- Middle floor of a PCR instrument: optics and main board stand on it; drawer guides and a sliding heated cover hang below. 1,500 a year.
- Datum: post pattern's centre, deck's underside; y rearward, mm.
- Posts: x ±108, y ±45, spigots 8.97 × 5, M6 screws.
- End walls: y −68.5 and 316.5, screw holes at x ±95, z 3.
- Optics: 6 mm upright plates at x ±63, M3 threads at y −30 and 60; light beam 109 × 73, centred.
- Cover: slides 0.3 below, x ±74, must stop with its rear edge at y 170. Its upright flap, 113 wide, travels from y −43.5 to 58.5. Users then swab from the front.
- Guides: x ±84, M4 at y −56 and 194, 3 mm pins at y −41 and 179.
- Latch: M3, x 36 and 54, y 213.5.
- Board: M3, x 0 and ±100, y 169 and 309.
- M8 × 1: sensor (−81, 128), cover latch (68, −57).
- Load: cover presses up, 120 N.

**One flat plate carries everything that must line up.** It is lasered from 6 mm aluminium 6061. The holes for spigots and pins are reamed afterwards, because they place optics and guides over the samples.

**A notch open to the front.** It is 114 mm wide and runs back to y 62. The light passes through it, the 113 mm flap travels in it, and no bar crosses the way of a swab.

**Thickness.** With 6 mm, the front and rear edges take M3 threads for the end walls. Half the cover's 120 N acts on each side of the notch, 51 mm from the posts. On the 90 mm between two posts that gives 60 × 51 / (90 × 6² / 6) = 6 MPa.

**Flush underside.** The cover slides 0.3 mm below, so the four screws of the optics are countersunk from beneath.

**Threads in the plate.** Board pillars, latch screws, sensor and cover latch screw straight in. Two M4 screws project below as the cover's rear stops.

The model, in OpenSCAD:

```openscad
// Deck. z = 0 is its underside; y = 0 lies 72 mm in front of the post pattern's centre.

$fn = 96;
eps = 0.01;

function grid(xs, ys) = [for (x = xs, y = ys) [x, y]];
function pm(half, middle = 0) = [middle - half, middle + half];

REAR = 390;
THIN = 1.5;
BULKHEAD_Y = 2;
BULKHEAD_BACK = BULKHEAD_Y + THIN;
PANEL_Y = REAR - THIN;
DECK_EDGE_X = pm(95);
BAY = 72;
PUSH_IN = 3;
TRAY_Y = [-44, 266];
DRAWER_SENSOR = [-81, 200];
GUIDE_Y = 141;
GUIDE_SCREW = [84, 125];
GUIDE_DOWEL = 110;
LATCH_X = 45;
LATCH_Y = TRAY_Y[1] + PUSH_IN + 1.5;
LATCH_SCREWS = grid(pm(9, LATCH_X), [LATCH_Y + 15]);
PLATE_T = 6;
DECK_X = 120;
POSTS = grid(pm(108), pm(45));
SPIGOT_D = 9;
FIT = 0.03;
DOWEL = [3, 12];
COVER_SLIDE = 100;
CARRIAGE_Y = [BULKHEAD_BACK, BAY + 70];
COVER_STOPS = grid(pm(45), [CARRIAGE_Y[1] + COVER_SLIDE + 2]);
COVER_LATCH = [68, 15];
HATCH_X = 57;
TOWER_X = 60;
TOWER_Y = [BAY - 44, BAY + 74];
CHEEK_X = TOWER_X + PLATE_T / 2;
TOWER_FEET = [BAY - 30, BAY + 60];
COUNTERSINK = 6.9;
MAIN_Y = 311;
MAIN_SCREWS = grid([-100, 0, 100], pm(70));
CLEAR = [[2.5, 2.9], [3, 3.4], [4, 4.5], [5, 5.5], [6, 6.6]];
THREAD_PITCH = [[2.5, 0.45], [3, 0.5], [4, 0.7], [5, 0.8], [6, 1], [8, 1]];
DOWN = [180, 0, 0];
FORE = [90, 0, 0];
AFT = [-90, 0, 0];

module circles(d, places) {
    for (p = places) translate(p) circle(d = d);
}

module windows(size, places = [[0, 0]], r = 1) {
    for (p = places)
        translate(p)
            offset(r = r)
                square([size[0] - 2 * r, size[1] - 2 * r], center = true);
}

// Hole from z = 0 down to -depth.
module hole(d, depth) {
    translate([0, 0, -depth]) cylinder(d = d, h = depth + eps);
}

// Blind thread, entered from z = 0.
module tapped(d, depth) {
    pitch = lookup(d, THREAD_PITCH);
    hole(d, depth);
    hole(d - pitch, depth + 3 * pitch);
}

// Through hole with a 90 degree countersink at z = 0.
module countersunk(d, head_d) {
    hole(d, PLATE_T + eps);
    translate([0, 0, -head_d / 2])
        cylinder(r1 = 0, r2 = head_d / 2 + eps, h = head_d / 2 + eps);
}

module deck() {
    difference() {
        linear_extrude(PLATE_T)
            difference() {
                windows([2 * DECK_X, PANEL_Y - BULKHEAD_BACK], [[0, (PANEL_Y + BULKHEAD_BACK) / 2]], 3);
                windows([2 * HATCH_X, 2 * (TOWER_Y[0] + COVER_SLIDE + 6)], r = 3);
                circles(SPIGOT_D, [for (p = POSTS) [p[0], BAY + p[1]]]);
                circles(4, COVER_STOPS);
                circles(DOWEL[0] - FIT, grid(pm(GUIDE_SCREW[0]), pm(GUIDE_DOWEL, GUIDE_Y)));
                circles(lookup(4, CLEAR), grid(pm(GUIDE_SCREW[0]), pm(GUIDE_SCREW[1], GUIDE_Y)));
                circles(3, concat(LATCH_SCREWS, [for (p = MAIN_SCREWS) [p[0], MAIN_Y + p[1]]]));
                circles(8, [DRAWER_SENSOR, COVER_LATCH]);
            }
        for (p = grid(pm(CHEEK_X), TOWER_FEET))
            translate(p) rotate(DOWN) countersunk(lookup(3, CLEAR), COUNTERSINK);
        for (x = DECK_EDGE_X) {
            translate([x, BULKHEAD_BACK, PLATE_T / 2]) rotate(FORE) tapped(3, 8);
            translate([x, PANEL_Y, PLATE_T / 2]) rotate(AFT) tapped(3, 8);
        }
    }
}

deck();
```
